Wanted: the driven gear of an exoskeleton's elbow. Its pinion has 17 teeth of module 1.5, is 9 mm wide, and runs 35.25 mm away. The elbow needs 16 N m at peak and 11 N m continuously, over about 100 degrees, to and fro.

The gear sits on the end of an axle: a flat face 25 mm across with a 6 mm spigot, 8 long. Three M4 screws, 60 long, pass through on a 16 mm circle and on through the axle into the elbow's shell, and a 4 mm dowel stands 4 proud on the same circle, midway between two of them. From the axle's face there is 9 mm of room under the pinion's cover.

Outside that cover the gear is bare, beside the wearer's arm. Hands and sleeves will brush it, so nothing may stand proud. It runs on a film of grease in a dry room. Two a year.

The centre distance fixes the teeth: 2 x 35.25 / 1.5 - 17 = 30, so 48 mm over the tips. With a face of 8 mm the wheel fits the 9 allowed.

At 16 N m the teeth carry 16 / 0.0225 = 710 N. The contact stress is 475 x √(710 / (8 x 25.5) x 47/30), about 1,100 MPa. That is too much for a through-hardened gear, so I choose 16MnCr5, hob it, case-harden it and grind the bore.

Only a third of the teeth ever work. I still keep the full wheel: it is hobbed in one pass, and a sector's ends would catch cloth. The screw heads lie in counterbores 4 deep, flush with the face. The dowel's hole is blind, 5 deep, so the outside stays smooth. The wheel is tumbled before hardening to take off the burrs that a hand would meet, and phosphated to hold the grease.

The part in FreeCAD (millimetres):

```python
"""Elbow wheel."""

import math

import FreeCAD as App
import Part
from FreeCAD import Vector


def polar(radius, angle, z=0):
    return Vector(radius * math.cos(math.radians(angle)), radius * math.sin(math.radians(angle)), z)


def circle_of(diameter, count, z=0, first=45):
    return [polar(diameter / 2, first + 360 * k / count, z) for k in range(count)]


CLEARANCE = {2: 2.4, 2.5: 2.9, 3: 3.4, 4: 4.5, 5: 5.5, 6: 6.6}
COUNTERBORE = {2: 4.3, 2.5: 5, 3: 6, 4: 7.5, 5: 9, 6: 11}
LEAD_IN = 0.4
BACKLASH = 0.05
LOOSE = 0.03  # the dowel's hole that slips over it is reamed this much over
GEAR_MODULE, GEAR_TEETH, GEAR_FACE, GEAR_BORE = 1.5, 30, 8, 6
SCREW_M, SCREW_LENGTH, SCREW_SUNK = 4, 60, 4
AXLE_SCREWS = circle_of(16, 3, GEAR_FACE - SCREW_SUNK, -25)
DOWEL_D, DOWEL_PROUD = 4, 4
AXLE_DOWEL = polar(8, 35)  # pressed into the axle's face


def holes(spots, d, depth):
    return [Part.makeCylinder(d / 2, depth, spot, Vector(0, 0, -1)) for spot in spots]


def teeth(module, count):
    """Involute spur teeth of 20 degrees, one of them on +x."""
    alpha = math.radians(20)
    pitch = module * count / 2
    tip = pitch + module
    base, root = pitch * math.cos(alpha), pitch - 1.25 * module

    def flank(radius, side, k):
        t = math.acos(min(base / radius, 1))
        half = (math.pi * module / 2 - BACKLASH) / (2 * pitch) + math.tan(alpha) - alpha - (math.tan(t) - t)
        return polar(radius, 360 * k / count + side * math.degrees(half))

    start = max(base, root)
    middle = (start + tip) / 2
    edges = []
    for k in range(count):
        if start > root:
            edges.append(Part.LineSegment(flank(root, -1, k), flank(start, -1, k)).toShape())
        edges.append(Part.Arc(flank(start, -1, k), flank(middle, -1, k), flank(tip, -1, k)).toShape())
        edges.append(Part.Arc(flank(tip, -1, k), polar(tip, 360 * k / count), flank(tip, 1, k)).toShape())
        edges.append(Part.Arc(flank(tip, 1, k), flank(middle, 1, k), flank(start, 1, k)).toShape())
        if start > root:
            edges.append(Part.LineSegment(flank(start, 1, k), flank(root, 1, k)).toShape())
        gap = polar(root, 360 * (k + 0.5) / count)
        edges.append(Part.Arc(flank(root, 1, k), gap, flank(root, -1, k + 1)).toShape())
    return Part.Face(Part.Wire(edges))


def through_bore(d, z0, z1):
    r = d / 2
    section = [(0, z0), (r + LEAD_IN, z0), (r, z0 + LEAD_IN), (r, z1 - LEAD_IN), (r + LEAD_IN, z1), (0, z1), (0, z0)]
    profile = Part.Face(Part.makePolygon([Vector(x, 0, z) for x, z in section]))
    return profile.revolve(Vector(0, 0, 0), Vector(0, 0, 1), 360)


wheel = teeth(GEAR_MODULE, GEAR_TEETH).extrude(Vector(0, 0, GEAR_FACE))
wheel = wheel.cut(through_bore(GEAR_BORE, 0, GEAR_FACE))

for hole in holes(AXLE_SCREWS, CLEARANCE[SCREW_M], SCREW_LENGTH):
    wheel = wheel.cut(hole)
heads = [spot + Vector(0, 0, SCREW_SUNK) for spot in AXLE_SCREWS]
for hole in holes(heads, COUNTERBORE[SCREW_M], SCREW_SUNK):
    wheel = wheel.cut(hole)

wheel = wheel.cut(Part.makeCylinder((DOWEL_D + LOOSE) / 2, DOWEL_PROUD + 1, AXLE_DOWEL))

result = wheel
Part.show(result)
```
